A 7 mm motor drives the propeller of a flying toy through one pair of gears, and we need the small one. It goes on the motor's knurled 1.0 mm shaft, which sticks out 4.5 mm from the motor's face. It is fitted before the motor is lowered onto a floor with a 4.5 mm hole for the shaft, so it has to pass that hole.

It meshes with an acetal gear of 34 teeth, module 0.3, 20 degrees, profile shift -0.35, on centres of 6.6 mm. The gear's teeth are thinned by 0.06 mm for backlash. The reduction is 3.4. Measured from the motor's face, the gear's teeth lie between 2.4 and 4.0 mm, and can move up to 0.35 mm closer to the motor or farther from it.

The shaft gives 1.6 mN·m in a jam and turns at up to 65,000 rpm. Noise matters indoors. We need 300,000 a year.

Ten teeth give the ratio. So few teeth are cut thin at the root, and a profile shift of +0.35 thickens them; the gear's opposite shift keeps the centres at 6.6 mm. The outside comes to 3.8 mm, which passes the hole.

The jam load is 1.6 / 1.5 = 1.1 N at the teeth, low enough for plastic. Moulded PA6 is cheaper than cut brass at this number, runs more quietly, and pairs well with acetal because the two are unlike.

The bore is 0.97 mm, so it presses on the 1.0 mm shaft and the knurl holds it. That leaves 0.75 mm of wall under the teeth. A countersink at the motor's end guides the shaft in. The pinion is 3.0 mm long, against the gear's 1.6, and is pressed on to 1.3 mm from the motor's face, so it reaches to 4.3 mm. The gear's teeth float between 2.05 and 4.35 mm. The pinion covers their full width, except for 0.05 mm when the gear is farthest from the motor, which does no harm.

The model, in build123d:

```python
"""Pinion. z = 0 is its outer end, 4.3 mm from the motor's face; z rises toward the motor."""

import functools
import math
from build123d import *

MOTOR_SHAFT_D = 1.0
MODULE = 0.3
PINION_TEETH = 10
SHIFT = 0.35
PINION_W = 3.0


def involute_wheel(teeth, shift, z, thinned=0):
    """Spur teeth of 20 degrees, with one tooth on +x."""
    pitch, pressure = MODULE * teeth / 2, math.radians(20)
    base, tip, root = pitch * math.cos(pressure), pitch + MODULE * (1 + shift), pitch - MODULE * (1.25 - shift)
    thick = MODULE * (math.pi / 2 + 2 * shift * math.tan(pressure)) - thinned

    def flank(r, side, k):
        roll = math.acos(min(base / r, 1))
        half = thick / (2 * pitch) + math.tan(pressure) - pressure - math.tan(roll) + roll
        return Vector(r, 0).rotate(Axis.Z, k * 360 / teeth + side * math.degrees(half))

    start = max(base, root)
    radii = [start + (tip - start) * s for s in (0, 0.15, 0.4, 0.7, 1)]
    with BuildSketch(Plane.XY.offset(z)) as wheel:
        with BuildLine():
            for k in range(teeth):
                for side in (-1, 1):
                    Spline(*[flank(r, side, k) for r in radii])
                    if root < base:
                        Line(flank(root, side, k), flank(base, side, k))
                RadiusArc(flank(tip, -1, k), flank(tip, 1, k), -tip)
                RadiusArc(flank(root, 1, k), flank(root, -1, k + 1), -root)
        make_face()
    return wheel.sketch


@functools.cache
def make_pinion():
    with BuildPart() as pinion:
        extrude(involute_wheel(PINION_TEETH, SHIFT, 0), PINION_W)
        with Locations((0, 0, PINION_W)):
            CounterSinkHole(MOTOR_SHAFT_D / 2 - 0.015, MOTOR_SHAFT_D / 2 + 0.15, counter_sink_angle=60)
    return pinion.part


result = make_pinion()
```
